In a wire feeder, a nylon hub drives two rolls that are live at 44 V. The screw in the middle of the hub is at frame potential. This piece covers the screw, so that no stray wire or grit can bridge the two.

- Datum: the hub's outer end face, 40 mm across.
- A recess in it is 22 mm across and 16 deep. The screw's head lies inside, its top 5.4 mm below the face.
- Both rolls are centred 50 mm from the hub's axis. Their ring nuts, 50 across, end 1.5 mm below the datum; washers of 20 mm with screws reach 9 mm above it.
- It turns with the hub at 22 rpm.
- It must come off without tools.
- 400 a year.

An insulator that pushes in and pulls out by hand points to plastic, with the spring left to a rubber ring. I turn it from acetal rod; for 400 pieces a year a mould isn't worth buying.

The spigot is a plain 21.8 mm, for a recess of 22. An O-ring of 18 x 2 in its groove does the gripping, so it needs no screw or glue. It is 5 mm long and stops 0.4 mm above the screw's head, so the cap seats on the hub's face and not on the screw.

A solid spigot of 22.1 mm would save the ring, but the cap wouldn't come off without tools. Squeezed by 0.1 mm, it presses on the recess with about 7 MPa; over the 4 mm behind its chamfer that is 1.9 kN, and at a friction of 0.2 it takes 390 N to pull out. Even if a knurl halves that, it is too much for fingers.

The groove is 18.8 mm across and 2.6 wide, 1 mm from the head. In it the ring is squeezed from 2 mm to 1.6, and rubber of 70 Shore then pushes back with about 1.2 N per millimetre. Round its 64 mm that is 77 N, so at a friction of 0.3 to 0.8 the cap lets go at 23 to 62 N, which fingers can manage.

Before it goes in, the ring stands 22.8 mm across, and a sharp edge would shave it. I ask the hub's designer for a chamfer of 0.5 mm at the mouth of the recess; it ends short of the ring's seat.

The head is 45 mm across and 14 thick. It overhangs the hub by 2.5 mm all round, which gives the fingers an edge to pull on, and still passes the rolls' washers with 17.5 mm to spare. The 1 mm chamfers keep the rim kind to the hand.

The part in CadQuery (millimetres):

```python
"""Hub cap."""

import cadquery as cq

edge = 1  # lead-in chamfer on every outer corner

spigot = (
    cq.Workplane("XY", origin=(0, 0, -5))
    .circle(21.8 / 2)
    .extrude(5)
    .faces("<Z")
    .edges()
    .chamfer(edge)
)

# groove for an O-ring of 18 x 2
groove = cq.Workplane("XY", origin=(0, 0, -3.6)).circle(12).circle(9.4).extrude(2.6)

cap = (
    cq.Workplane("XY")
    .circle(45 / 2)
    .extrude(14)
    .edges("%CIRCLE")
    .chamfer(edge)
    .union(spigot)
    .cut(groove)
)

result = cap
```
